A workstation cabinet has a welded frame under a heavy stone top. This rail runs along its long sides, at sill and at lintel; one design must serve both.

- Joins two posts of 75 mm square section, 850 mm apart, flush with their outer faces.
- Datum: mid-length and outer face. Side panels need M6 threads at −380, 0 and +380 mm, 12 mm in from the outer face. The floor needs M6 threads at the same stations, 59.5 mm in. Panels and floor lie against the rail, so nothing may stand proud.
- At the lintel, a 71 mm square pad at mid-length brings up to 1 kN down. A 75 mm cross rail meets the inner face 70 mm from mid-length.
- The frame is coated after welding; indoor use.
- 240 a year.

Square tube, 75 × 75 × 3 mm in S235, matches the posts, so the faces come flush without packing. It is sawn square to 850 mm and welded.

With 1 kN at mid-span and simple supports, the bending moment is 1,000 × 0.85/4 = 212 N·m. That gives less than 15 MPa with the holes taken out, and about 0.1 mm of sag. The section has strength to spare.

A 3 mm wall holds only three turns of M6, so the threads come from rivet nuts. Their six 9 mm holes are drilled in a jig and countersunk to 11.3 mm, which keeps the heads flush. All six are in one face: that face looks up at the sill and down at the lintel. At the lintel the inner row gets no nuts, and vents the tube during welding and coating.

CAD program (build123d, mm):

```python
"""Long rail, as it lies at the sill. The origin is at mid-length on the tube's axis; the outer face is at y = 37.5, and the drilled face at z = 37.5."""

from typing import NamedTuple
from build123d import *

PITCH = {3: 0.5, 4: 0.7, 5: 0.8, 6: 1.0, 8: 1.25, 10: 1.5, 12: 1.75, 20: 2.5}
RIVET_HOLE = 9
RIVET_HEAD = 11.3
REAM_STOCK, REAM_ROOM = 0.2, 1.8  # the drill is so much smaller than the reamer, and goes so much deeper


class Holes(NamedTuple):
    """Like holes in one face, whose z points out of the metal. kind: drill, ream, ream blind, tap (blind) or tap through."""

    face: Plane
    at: list
    d: float
    depth: float
    kind: str = "drill"
    bore: tuple = (0, 0)  # counterbore: diameter, depth
    sink: float = 0  # diameter of a 90 degree countersink
    fine: float = 0  # pitch of a fine thread

    @property
    def pitch(self):
        return self.fine or PITCH[self.d]

    def seats(self, frame=Location(), lift=0):
        """Where the screws of these holes bear."""
        return [frame * self.face.location * Pos(x, y, lift - self.bore[1]) for x, y in self.at]

    def threads(self):
        ends = [[list(self.face.from_local_coords((x, y, z))) for z in (0, -self.depth)] for x, y in self.at]
        return [{"male": False, "d": self.d, "pitch": self.pitch, "from": a, "to": b} for a, b in ends]


def top(z):
    return Plane.XY.offset(z)


TABLE_L = 1000
TUBE = 75
TUBE_WALL = 3
TUBE_R = 6
LONG_SPAN = TABLE_L - 2 * TUBE
PANEL_SCREW_IN = 12  # from the cabinet's face
SIDE_SCREWS = (-380, 0, 380)
RAIL_OUTER_ROW, RAIL_INNER_ROW = TUBE / 2 - PANEL_SCREW_IN, -22
LONG_RAIL_HOLES = Holes(top(TUBE / 2), [(x, y) for x in SIDE_SCREWS for y in (RAIL_OUTER_ROW, RAIL_INNER_ROW)], RIVET_HOLE, TUBE_WALL, sink=RIVET_HEAD)


def cutter(profile):
    return Solid.revolve(Face(Wire.make_polygon([(r, 0, z) for r, z in profile])), 360, Axis.Z)


def drill(*tables):
    """Cuts sets of holes. A blind thread has three pitches of core hole under it, a blind reamed hole a short one."""
    tools = []
    for holes in tables:
        r, (bore, sunk) = holes.d / 2, holes.bore
        mouth = [(bore / 2, 0), (bore / 2, -sunk), (r, -sunk)] if bore else [(holes.sink / 2, 0), (r, r - holes.sink / 2)] if holes.sink else [(r, 0)]
        foot = [(r, -holes.depth), (0, -holes.depth)]
        if holes.kind in ("tap", "ream blind"):
            less, beyond = (holes.pitch, 3 * holes.pitch) if holes.kind == "tap" else (REAM_STOCK, REAM_ROOM)
            core, floor = r - less / 2, -holes.depth - beyond
            foot[1:] = [(core, -holes.depth), (core, floor), (0, floor - 0.6 * core)]
        tool = cutter([(0, 0), *mouth, *foot])
        tools += [tool.moved(holes.face.location * Pos(x, y)) for x, y in holes.at]
    add(tools, mode=Mode.SUBTRACT)


def tube_section(plane):
    with BuildSketch(plane) as section:
        RectangleRounded(TUBE, TUBE, TUBE_R)
        RectangleRounded(TUBE - 2 * TUBE_WALL, TUBE - 2 * TUBE_WALL, TUBE_R - TUBE_WALL, mode=Mode.SUBTRACT)
    return section.sketch


length = LONG_SPAN
holes = LONG_RAIL_HOLES

with BuildPart() as part:
    extrude(tube_section(Plane.YZ), length / 2, both=True)
    drill(holes)

result = part.part
```
